At the tail of a drone's body, a radio receiver 20 mm square and 6 mm thick needs a holder that keeps most of it out behind the structure and lets it be changed without tools. The holder can use two round posts, 4.5 mm in diameter and 31.6 mm apart, which stand between two plates with 25 mm of clear height; the plates end 8 to 10 mm behind the posts, and propellers sweep past 32 mm either side of the centreline. Loads are only vibration and the receiver's few grams, other receiver sizes turn up now and then, and the run is 300 a year.

Printing in PA12 powder needs no tool at 300 a year, and nylon is springy enough for snap fingers.

Two sleeves with 4.9 mm bores slip over the posts. They are 23.4 mm high, which leaves 1.6 mm under the upper plate for a 2 mm O-ring on each post. Squeezed by 0.4 mm, the ring stops rattle and takes up the print's tolerance.

A bridge joins the sleeves, and behind it sits a tray 20.5 mm square inside, stiffened by a keel. Two fingers, 8 mm wide and 0.9 mm thick, snap over the receiver. Each bends about 0.55 mm over some 5.7 mm, a strain of 1.5 x 0.9 x 0.55 / 5.7² = 2.3 %, which nylon takes.

The slots that free the fingers also pass 2.5 mm cable ties for receivers of other sizes. A notch 6 mm wide through the bridge and the tray's front wall lets the cable out.

CAD program (build123d, mm):

```python
"""Receiver mount."""

import functools
import math
from build123d import *

STANDOFF_D = 4.5
BODY_GAP = 25
FRONT_ARM, REAR_ARM = (168.5, -132, -16.2), (159.5, 132, 20)
ARM_LENGTH, ROOT_SPACING, TRUSS_ANGLE = 138, 84, 16
POST_SPACING = 16  # of the two standoffs beside a root
TAIL_POST_SPACING, TAIL_POST_SHIFT = 18.4, 1
LEAD_WINDOW_Y = 81.3
SLEEVE_D, SLEEVE_FOOT_D, SLEEVE_PLAY, MOUNT_LIFT, MOUNT_WALL = 8.5, 6.8, 0.4, 3.5, 1.6
RING_CORD, RING_SQUEEZE = 2, 0.4  # an O-ring over each sleeve holds the mount down, and takes up the print's +-0.3
SLEEVE_H = BODY_GAP - RING_CORD + RING_SQUEEZE
TRAY, TRAY_H, TRAY_GAP, TRAY_CABLE, TRAY_R, KEEL_H = 20.5, 8, 3, (6, 3.5), 0.5, 2
FINGER_W, FINGER_T, LIP, LIP_LAND, LIP_LEAD = 8, 0.9, 0.8, 0.4, 30  # two fingers snap over the receiver
TIE_SLOT = (4.5, 3)  # frees each side of them, and takes 2.5 mm cable ties round a receiver of another size


def both_sides(x, y, heading):
    return [Location((x, y), heading), Location((-x, y), 180 - heading)]


MOTORS = both_sides(*FRONT_ARM) + both_sides(*REAR_ARM)
ARM_ROOTS = [Location((-ARM_LENGTH, side * ROOT_SPACING / 2), -side * TRUSS_ANGLE) for side in (1, -1)]
ROOTS = [motor * root for motor in MOTORS for root in ARM_ROOTS]


def posts_beside(root):
    at_tail = root.position.Y > LEAD_WINDOW_Y
    shift, spacing = (TAIL_POST_SHIFT, TAIL_POST_SPACING) if at_tail else (0, POST_SPACING)
    return [tuple((root * Pos(shift, side * spacing / 2)).position)[:2] for side in (1, -1)]


BODY_POSTS = [post for root in ROOTS for post in posts_beside(root)]
MOUNT_X, MOUNT_Y = max((post for post in BODY_POSTS if post[0] > 0), key=lambda post: post[1])


@functools.cache
def make_receiver_mount():
    """Two sleeves that slip over the rearmost standoffs, a bridge, and a tray on a keel, with two snap fingers."""
    outside, floor, rim = TRAY + 2 * MOUNT_WALL, MOUNT_LIFT + MOUNT_WALL, MOUNT_LIFT + TRAY_H
    tray_y, on_floor = TRAY_GAP + outside / 2, (Align.CENTER, Align.CENTER, Align.MIN)
    wall, lip_top = TRAY / 2, rim + LIP_LAND + LIP / math.tan(math.radians(LIP_LEAD))
    with BuildPart() as mount:
        with BuildSketch(Plane.XY.offset(MOUNT_LIFT)):
            Rectangle(2 * MOUNT_X, SLEEVE_D - 1)
            Rectangle(outside, tray_y, align=(Align.CENTER, Align.MIN))
            with Locations((0, tray_y)):
                RectangleRounded(outside, outside, MOUNT_WALL + TRAY_R)
                with GridLocations(outside - TIE_SLOT[0], FINGER_W + TIE_SLOT[1], 2, 2):
                    Rectangle(*TIE_SLOT, mode=Mode.SUBTRACT)
        extrude(amount=TRAY_H)
        with BuildSketch(Plane.XY.offset(MOUNT_LIFT)):
            Rectangle(outside - 2 * TIE_SLOT[0], TRAY_GAP + outside, align=(Align.CENTER, Align.MIN))
        extrude(amount=-KEEL_H)
        with BuildSketch(Plane.XY.offset(floor)):
            with Locations((0, tray_y)):
                RectangleRounded(TRAY, TRAY, TRAY_R)
                Rectangle(outside, FINGER_W)
        extrude(amount=TRAY_H, mode=Mode.SUBTRACT)
        with Locations((0, 0, rim - TRAY_CABLE[1])):
            Box(TRAY_CABLE[0], 2 * tray_y, TRAY_H, align=on_floor, mode=Mode.SUBTRACT)
        with BuildSketch(Plane.XZ.offset(-tray_y)):
            Polygon((wall, floor), (wall + MOUNT_WALL, floor), (wall + FINGER_T, floor + MOUNT_WALL - FINGER_T), (wall + FINGER_T, lip_top), (wall, lip_top),
                    (wall - LIP, rim + LIP_LAND), (wall - LIP, rim), (wall, rim), align=None)
            mirror(about=Plane.YZ)
        extrude(amount=FINGER_W / 2, both=True)
        with GridLocations(2 * MOUNT_X, 0, 2, 1):
            Cone(SLEEVE_FOOT_D / 2, SLEEVE_D / 2, MOUNT_LIFT, align=on_floor)
            with Locations((0, 0, MOUNT_LIFT)):
                Cylinder(SLEEVE_D / 2, SLEEVE_H - MOUNT_LIFT, align=on_floor)
            Hole((STANDOFF_D + SLEEVE_PLAY) / 2)
    return mount.part


result = make_receiver_mount()
```
